- Deck of a robot-track carriage; carries a 1,500 kg robot at 1 m/s.
- Datum: middle of the drive end; (x across, v inward), mm.
- Six runner blocks below: x ±440, v 130, 515, 1,365; M10 on 60 × 60; greased from above.
- Robot axis (0, 980): four 20 mm pins at 45° on a 780 circle, M24 bolts 10° either side, through welded 12 mm pads.
- Pinion, 102 diameter, passes down at (-285, 130). Its gearbox base, 170 × 250, must slide and stay square to the rails.
- End face: M8 pairs at x ±393 ±18, M6 at 300 ±24.
- Deck screws: chain stand M10, x 59 to 161, v 260; pump M8, x 268, v 190 and 290; cable box M6, (10 ±80, 500 ±20); grease distributor M6, (110 ±55, 385); felt axle M12, (-304, 320).
- Drive screws, M10: gearbox base, x -335, -285 and -235, v 28 and 232; push-screw block, (-175, 130 ±18); guide bar, (-220 ±35, 270).
- From below, M6: pinion guard, x -369 and -195, v 70 and 350; spacing sensor's bracket, (±62, 1,407). The sensor's lead goes down through the deck at (35, 1,340).
- Bumper posts: (±330, 1,450).
- Width limit between covers: 1,000.
- 40 a year.

Blocks and gearbox need true, parallel seats, but the robot's pads are welded on and will pull the plate. So the order is fixed: laser-cut, weld, straighten, stress-relieve, then drill, tap and mill.

The plate is 1,460 × 980 × 25 mm in S355. Only the seats are milled, 3 mm deep: six below for the blocks and one above for the drive. The rest keeps its rolled skin.

The robot's weight puts 7.4 kN on each side, 164 mm inside the blocks. Over 850 mm of plate that is 14 MPa, so stiffness matters more than strength.

Block screws sink into 18 mm counterbores, 10 mm deep, which leaves 12 mm under each head. A 14 mm hole beside each block lets its grease pipe down. The pinion passes through a 128 mm hole. With a 12 mm pad, the M24 threads run 37 mm deep.

The part in CadQuery (millimetres):

```python
"""Carriage plate A."""

import math
import cadquery as cq

SIDES = (-1, 1)
A, B = (-1, 1)  # each carriage is named by the end of the bed that it parks at
CLEAR = {4: 4.5, 5: 5.5, 6: 6.6, 8: 9, 10: 11, 12: 13.5, 16: 18, 20: 22}  # clearance holes, ISO 273 medium except M16, which is 17.5 there
BEAM_H = 240
BEAM_Z = 55
BEAM_TOP = BEAM_Z + BEAM_H
SEAT_H = 15
SEAT_TOP = BEAM_TOP + SEAT_H
RAIL_X = 440
BLOCK_H = 70
BLOCK_HOLES = 60
MODULE = 3
TOOTH_PITCH = 10
PINION_TEETH, FELT_TEETH = 30, 18
PINION_R, FELT_R = (z * TOOTH_PITCH / (2 * math.pi) for z in (PINION_TEETH, FELT_TEETH))
RACK_SIZE = 29
RACK_BACK = -359
PITCH_X = RACK_BACK + RACK_SIZE - MODULE
BUFFER_X = 393
BUFFER_Z = 390
STRIKER_HOLES = (-18, 18)
CHAIN_X = {A: 150, B: -100}
CHAIN_END_V = 235  # the moving end lies over the deck, not at its edge, so that at the buffers the loop stays within the end plate
CAM_X = 300
CAM_HOLES = (-24, 24)
SPACING_X = 35
SPACING_INSET = 25
SPACING_HOLE_V = 1340
SPACING_HOLES = [(-28, -62), (-28, 62)]
PLATE_L, PLATE_W, PLATE_T = 1460, 980, 25
SKIM, SKIM_R = 3, 5  # seats of the blocks and the drive are milled so deep after welding
PLATE_Z = SEAT_TOP + BLOCK_H - SKIM
ROBOT_V, BLOCK_SPAN = {A: 980, B: 940}, 850
BLOCK_VS = (130, ROBOT_V[B] - BLOCK_SPAN / 2, ROBOT_V[B] + BLOCK_SPAN / 2)
BLOCK_BORE, BLOCK_BORE_DEPTH = 18, 10
BLOCK_SEAT_W, BLOCK_SEAT_L = 105, 150  # in from the plate's edge
DRIVE_SEAT_X = -255
DRIVE_SEAT_W = 250
DRIVE_SEAT_L = 295
FEED_V, FEED_HOLE = 115, 14  # where a grease line drops to its block
ROBOT_PCD, ROBOT_PAIR, LOCATING_PIN = 780, 10, 20  # each bolt lies so many degrees from its pin
ROBOT_TURN = {A: 45, B: 0}  # where the first pad lies, from +x
DRIVE_X, DRIVE_V, DRIVE_HOLE = PITCH_X + PINION_R, 130, 128
DRIVE_PLATE_L = 250
DRIVE_SCREWS = [(x, v) for x in (-50, 0, 50) for v in (-102, 102)]
ADJUSTER_X = -175
ADJUSTER_HOLES = (-18, 18)
GUIDE_X = -220
GUIDE_W = 30
GUIDE_HOLES = (-35, 35)
GUIDE_V = DRIVE_V + (DRIVE_PLATE_L + GUIDE_W) / 2
FELT_X = PITCH_X + FELT_R
FELT_V = 320
PINION_GUARD_X = -221
PINION_GUARD_V = 210
PINION_GUARD_HOLES = [(26, -140), (26, 140)]
SKIRT_X = -353
SKIRT_HOLES = [(-16, -140), (-16, 140)]
BRACKET_ASIDE = 40  # the shelf overhangs its stand, which clears the pump on A and the drive's seat on B
BRACKET_X = CHAIN_X[A] + A * BRACKET_ASIDE
BRACKET_FOOT_V = CHAIN_END_V + 5
BRACKET_HOLES = [(x, 20) for x in (-51, -17, 17, 51)]  # from the foot's middle
PUMP_X = 300
PUMP_V = 240
PUMP_FOOT_HOLES = [(-32, -50), (-32, 50)]
DISTRIBUTOR_AT = (110, 385)
DISTRIBUTOR_HOLES = (-55, 55)
BOX_AT = (10, 500)
BOX_HOLES = [(x, y) for x in (-80, 80) for y in (-20, 20)]


def polar(r, angle):
    return r * math.cos(math.radians(angle)), r * math.sin(math.radians(angle))


def spread(count, pitch):
    return [(k - (count - 1) / 2) * pitch for k in range(count)]


def block_screws():
    return [(side * RAIL_X + x, v + y) for side in SIDES for v in BLOCK_VS for x in spread(2, BLOCK_HOLES) for y in spread(2, BLOCK_HOLES)]


def feed_way(v):
    """Each block's grease nipple looks toward the distributor."""
    return math.copysign(1, DISTRIBUTOR_AT[1] - v)


def guard_screws():
    return [(at + x, PINION_GUARD_V + v) for at, holes in ((PINION_GUARD_X, PINION_GUARD_HOLES), (SKIRT_X, SKIRT_HOLES)) for x, v in holes]


def robot_pins():
    """About the robot's axis."""
    return [polar(ROBOT_PCD / 2, ROBOT_TURN[A] + 90 * k) for k in range(4)]


def robot_bolts():
    """About the robot's axis; the first two belong to the first pad."""
    return [polar(ROBOT_PCD / 2, ROBOT_TURN[A] + 90 * k + side * ROBOT_PAIR) for k in range(4) for side in SIDES]


def spacing_screws():
    return [(x, PLATE_L - SPACING_INSET + v) for v, x in SPACING_HOLES]


def bracket_screws():
    return [(BRACKET_X + x, BRACKET_FOOT_V + v) for x, v in BRACKET_HOLES]


def plate_taps():
    """Tapped holes through a carriage plate: (x, v, thread)."""
    taps = [(DRIVE_X + x, DRIVE_V + v, 10) for x, v in DRIVE_SCREWS]
    taps += [(ADJUSTER_X, DRIVE_V + v, 10) for v in ADJUSTER_HOLES] + [(GUIDE_X + x, GUIDE_V, 10) for x in GUIDE_HOLES]
    taps += [(x, v, 6) for x, v in guard_screws() + spacing_screws()] + [(FELT_X, FELT_V, 12)]
    taps += [(PUMP_X + x, PUMP_V + v, 8) for x, v in PUMP_FOOT_HOLES] + [(DISTRIBUTOR_AT[0] + x, DISTRIBUTOR_AT[1], 6) for x in DISTRIBUTOR_HOLES]
    taps += [(x, v, 10) for x, v in bracket_screws()]
    return taps + [(BOX_AT[0] + x, BOX_AT[1] + v, 6) for x, v in BOX_HOLES] + [(x, ROBOT_V[A] + v, 24) for x, v in robot_bolts()]


def plate_pins():
    """The robot's locating pins go on through the pads into carriage plate A: (x, v)."""
    return [(x, ROBOT_V[A] + v) for x, v in robot_pins()]


plate = cq.Workplane("XY").box(PLATE_W, PLATE_L, PLATE_T, centered=(True, False, False)).edges("|Z").fillet(10)

feeds = [(side * RAIL_X, v + feed_way(v) * FEED_V) for side in SIDES for v in BLOCK_VS] + [(SPACING_X, SPACING_HOLE_V)]
holes = cq.Workplane("XY").moveTo(DRIVE_X, DRIVE_V).circle(DRIVE_HOLE / 2).pushPoints(feeds).circle(FEED_HOLE / 2)
for x, v, d in plate_taps() + [(x, v, LOCATING_PIN) for x, v in plate_pins()]:
    holes = holes.moveTo(x, v).circle(d / 2)
plate = plate.cut(holes.extrude(PLATE_T))

block_seats = (
    cq.Workplane("XY")
    .pushPoints([(side * PLATE_W / 2, v) for side in SIDES for v in BLOCK_VS])
    .rect(2 * BLOCK_SEAT_W, BLOCK_SEAT_L)
    .extrude(SKIM)
    .edges("|Z")
    .fillet(SKIM_R)
)
drive_seat = (
    cq.Workplane("XY", origin=(DRIVE_SEAT_X, 0, PLATE_T))
    .rect(DRIVE_SEAT_W, 2 * DRIVE_SEAT_L)
    .extrude(-SKIM)
    .edges("|Z")
    .fillet(SKIM_R)
)
plate = plate.cut(block_seats).cut(drive_seat)

plate = (
    plate.faces(">Z")
    .workplane(origin=(0, 0, 0))
    .pushPoints(block_screws())
    .cboreHole(CLEAR[10], BLOCK_BORE, BLOCK_BORE_DEPTH)
)

cam_holes = cq.Workplane("XZ").pushPoints([(CAM_X + x, PLATE_T / 2) for x in CAM_HOLES]).circle(6 / 2).extrude(-18)
striker_holes = (
    cq.Workplane("XZ")
    .pushPoints([(side * BUFFER_X + x, BUFFER_Z - PLATE_Z) for side in SIDES for x in STRIKER_HOLES])
    .circle(8 / 2)
    .extrude(-18)
)

result = plate.cut(cam_holes).cut(striker_holes)
```
